Design the hood that closes the aisle end of a mains power supply. Datum: front face, module centreline (right positive), underside.

- Outside 95 wide, 41 high; the cover begins 40.7 behind the face, its top at 41. On the right, up to 2 more width is free.
- AC inlet: snap-in body 27.5 × 20 at x 21.5, z 21.3, flange 31 × 25. The plug pushes and pulls with 50 N.
- Two light holders, 4.4 in diameter, at x −35 and −15, z 32.6.
- A spring leaf, 11 high and 1 thick, passes out through the face at z 20.5. Its outer side rests against the hood at x 48, and it swings 5.5 inward.
- A 1 mm tray closes the underside. Its rims, 5.3 high, pass the face at x ±46.4. It offers M3 threads on both sides, 19 back and 5.4 up. A third thread lies under the top at x 38.5, 7.5 back.
- Cooling air enters here; vent holes 5 mm at most.
- Earthed, black, 100,000 a year.

Air and plug force shape the face. It is filled with 3 mm hexagons, 4 mm apart in a row with 1 mm webs. They measure 3.5 across corners, and 7.8 / 14.4 = 54% of the pattern is open. Round the inlet, lights and leaf slot the sheet stays solid.

Two tabs, 6 wide, reach down from the face into the tray, so that the plug's 50 N doesn't bend the lower edge.

The leaf rests at x 48, outside the normal wall's inner face at 46.5. I bulge the right side by 1.5 mm there, which puts its inner face at 48. The slot in the face runs in to x 39.5, leaving 7.5 mm for the swing.

Soft DC01 steel, 1 mm, takes the tight 0.5 mm inside bends that let the corners close. A progressive die makes the hood. Black powder follows, masked at the screws for earth. The top's rear edge steps down 1 mm and laps under the cover. Three countersinks keep the heads flush.

The part in FreeCAD (millimetres):

```python
"""Front shell. Black hood with tight bends and closed corners: honeycomb face, a side bulged over the latch, and a lap under the cover."""

import FreeCAD as App
import Part
from FreeCAD import Vector
from math import cos, radians, sin, tan

WIDTH = 95
HEIGHT = 41
SIDE, MID = WIDTH / 2, HEIGHT / 2
T, R, GAP = 1, 1, 0.2  # sheet, inside bend radius, seams
BEND, JOGGLE = T + R, T / tan(radians(30))
SHELL_L, SHELL_R, SHELL_NOTCH, SHELL_NOTCH_Z, BULGE, BULGE_FLAT, BULGE_FOOT = 40.5, 0.5, 3, (5, 36), 1.5, 14.5, 21
FLANGE_X = 34
HEAD_D = 5.5
SINK_HOLE = 4.2
SIDE_SCREW_Z, SHELL_SCREW_Y, SHELL_SCREW = 5.4, 19, (38.5, 7.5)
HEX_AF, HEX_PITCH, HEX_FIRST, HEX_COUNT, SLOT_X, SLOT_H = 3, (4, 3.6), (-46.5, 3.85), (24, 10), 39.5, 14
LIGHTS_X = (-35, -15)
LIGHT_Z = 32.6
LIGHT_HOLE = 4.6
LEGEND_Z = 34.4
INLET_X = 21.5
INLET_Z = 21.3
INLET_FLANGE = (31, 25)
INLET_BODY = (27.5, 20)
FACE_TABS_X, FACE_TAB_W = (INLET_X - 10, INLET_X + 10), 6  # in slots of the tray, against the plug's push and pull
RIM_H = 5.3
RIM_NOTCH = 2.8


def rounded(points, radius):
    """Points and directions along the lines through the points, with an arc (start, middle, end) at each corner."""
    points = [Vector(*p) for p in points]
    ways = [(b - a).normalize() for a, b in zip(points, points[1:])]
    stations = [(points[0], ways[0])]
    for corner, way_in, way_out in zip(points[1:], ways, ways[1:]):
        half = way_in.getAngle(way_out) / 2
        setback = radius * tan(half)
        middle = corner + (way_out - way_in).normalize() * (radius / cos(half) - radius)
        stations += [
            (corner - way_in * setback, way_in),
            (middle, (way_in + way_out).normalize()),
            (corner + way_out * setback, way_out),
        ]
    return stations + [(points[-1], ways[-1])]


def folded(axis, start, end, points, t=T, r=R):
    """Sheet bent along a centre line that lies across the axis, from start to end along it."""

    def at(u, v):
        return Vector(start, u, v) if axis == "x" else Vector(u, start, v)

    stations = rounded(points, r + t / 2)
    left = [at(p.x - way.y * t / 2, p.y + way.x * t / 2) for p, way in stations]
    right = [at(p.x + way.y * t / 2, p.y - way.x * t / 2) for p, way in reversed(stations)]
    edges = []
    last = right[-1]
    for side in (left, right):
        edges.append(Part.LineSegment(last, side[0]).toShape())
        last = side[0]
        for arc_start, arc_middle, arc_end in zip(side[1::3], side[2::3], side[3::3]):
            edges.append(Part.LineSegment(last, arc_start).toShape())
            edges.append(Part.Arc(arc_start, arc_middle, arc_end).toShape())
            last = arc_end
        edges.append(Part.LineSegment(last, side[-1]).toShape())
        last = side[-1]
    along = Vector(1, 0, 0) if axis == "x" else Vector(0, 1, 0)
    return Part.Face(Part.Wire(edges)).extrude(along * (end - start))


def block(x0, x1, y0, y1, z0, z1):
    return Part.makeBox(x1 - x0, y1 - y0, z1 - z0, Vector(x0, y0, z0))


def patch(u0, u1, v0, v1):
    """Block through the face sheet."""
    return block(u0, u1, 0, T, v0, v1)


def rims(w, h):
    return [patch(x - w, x + w, -h, h) for x in (-SIDE, SIDE)]


def hexagon(x, z):
    radius = HEX_AF / cos(radians(30)) / 2
    corners = [Vector(x + radius * sin(radians(a)), 0, z + radius * cos(radians(a))) for a in range(0, 360, 60)]
    return Part.Face(Part.makePolygon(corners + corners[:1])).extrude(Vector(0, T, 0))


def honeycomb():
    cells = [
        hexagon(HEX_FIRST[0] + (i + k % 2 / 2) * HEX_PITCH[0], HEX_FIRST[1] + k * HEX_PITCH[1])
        for i in range(HEX_COUNT[0])
        for k in range(HEX_COUNT[1])
    ]
    keep_out = rims(RIM_NOTCH + 1.2, RIM_H + 1.4) + [
        patch(SLOT_X - 3, SIDE, MID - SLOT_H / 2 - 1.2, MID + SLOT_H / 2 + 1.2),
        patch(INLET_X - INLET_FLANGE[0] / 2, INLET_X + INLET_FLANGE[0] / 2, INLET_Z - INLET_BODY[1] / 2 - 1.5, HEIGHT),
    ]
    margin = LIGHT_HOLE / 2 + 1.1
    for x in LIGHTS_X:
        keep_out.append(patch(x - 3.5, x + 4, LEGEND_Z, HEIGHT))
        keep_out.append(patch(x - margin, x + margin, LIGHT_Z - margin, LIGHT_Z + margin))
    vents = Part.makeCompound(cells).common(patch(-SIDE + 1.3, SIDE - 2, 0, HEIGHT))
    for area in keep_out:
        vents = vents.cut(area)
    return [s for s in vents.Solids if s.Volume > 2.6 * T]


def countersunk(point, way):
    """Screw hole through the sheet with a 90 degree sink, from the outside inwards."""
    hole = Part.makeCylinder(SINK_HOLE / 2, T, point, way)
    sink = Part.makeCone(HEAD_D / 2, SINK_HOLE / 2, (HEAD_D - SINK_HOLE) / 2, point, way)
    return hole.fuse(sink)


x, z, back, bend, (low, high) = SIDE - T / 2, HEIGHT - T / 2, T + 0.1, T + SHELL_R, SHELL_NOTCH_Z
bulge = [(x, MID + BULGE_FOOT / 2), (x + BULGE, MID + BULGE_FLAT / 2), (x + BULGE, MID - BULGE_FLAT / 2), (x, MID - BULGE_FOOT / 2)]
corners = [(SHELL_L, low), (SHELL_L, high), (SHELL_L - SHELL_NOTCH, high - 1), (SHELL_L - SHELL_NOTCH, low + 3), (SHELL_L, low)]
notch = Part.Face(Part.makePolygon([Vector(SIDE - 3, u, v) for u, v in corners])).extrude(Vector(6, 0, 0))
shell = (
    folded("y", back, SHELL_L, [(-x, 0), (-x, z), (x, z), *bulge, (x, 0)], r=SHELL_R)
    .cut(block(-SIDE, SIDE, 0, bend, HEIGHT - bend, HEIGHT))
    .cut(notch)
    .fuse(folded("x", -SIDE + bend, SIDE - bend, [(BEND, z), (T / 2, z), (T / 2, T + 0.1)], r=SHELL_R))
    .fuse(block(-SIDE + GAP, SIDE - GAP, 0, T, T + 0.1, HEIGHT - bend))
)
for tab in FACE_TABS_X:
    shell = shell.fuse(block(tab - FACE_TAB_W / 2, tab + FACE_TAB_W / 2, 0, T, 0.1, 2 * T))
shell = shell.removeSplitter()

lap = SHELL_L - JOGGLE - 0.6
shell = shell.cut(block(-SIDE + 3, FLANGE_X - 1, lap - 1, SHELL_L, MID, HEIGHT)).fuse(
    folded("x", -SIDE + 4.2, FLANGE_X - 2.2, [(lap - 2, z), (lap, z), (lap + JOGGLE, z - T), (SHELL_L + 5, z - T)])
)
shell = shell.removeSplitter()

shell = (
    shell.cut(countersunk(Vector(*SHELL_SCREW, HEIGHT), Vector(0, 0, -1)))
    .cut(countersunk(Vector(SIDE, SHELL_SCREW_Y, SIDE_SCREW_Z), Vector(-1, 0, 0)))
    .cut(countersunk(Vector(-SIDE, SHELL_SCREW_Y, SIDE_SCREW_Z), Vector(1, 0, 0)))
)

inlet_w, inlet_h = INLET_BODY[0] + GAP, INLET_BODY[1] + GAP
inlet = patch(INLET_X - inlet_w / 2, INLET_X + inlet_w / 2, INLET_Z - inlet_h / 2, INLET_Z + inlet_h / 2)
inlet = inlet.makeFillet(1, [e for e in inlet.Edges if abs(e.tangentAt(e.FirstParameter).y) > 0.9])
lights = [Part.makeCylinder(LIGHT_HOLE / 2, T, Vector(x, 0, LIGHT_Z), Vector(0, 1, 0)) for x in LIGHTS_X]
shell = (
    shell.cut(honeycomb())
    .cut(patch(SLOT_X, SIDE, MID - SLOT_H / 2, MID + SLOT_H / 2))
    .cut(rims(RIM_NOTCH, RIM_H + GAP))  # the tray's rims pass here
    .cut(inlet)
    .cut(lights)
)

result = shell.removeSplitter()
Part.show(result)
```
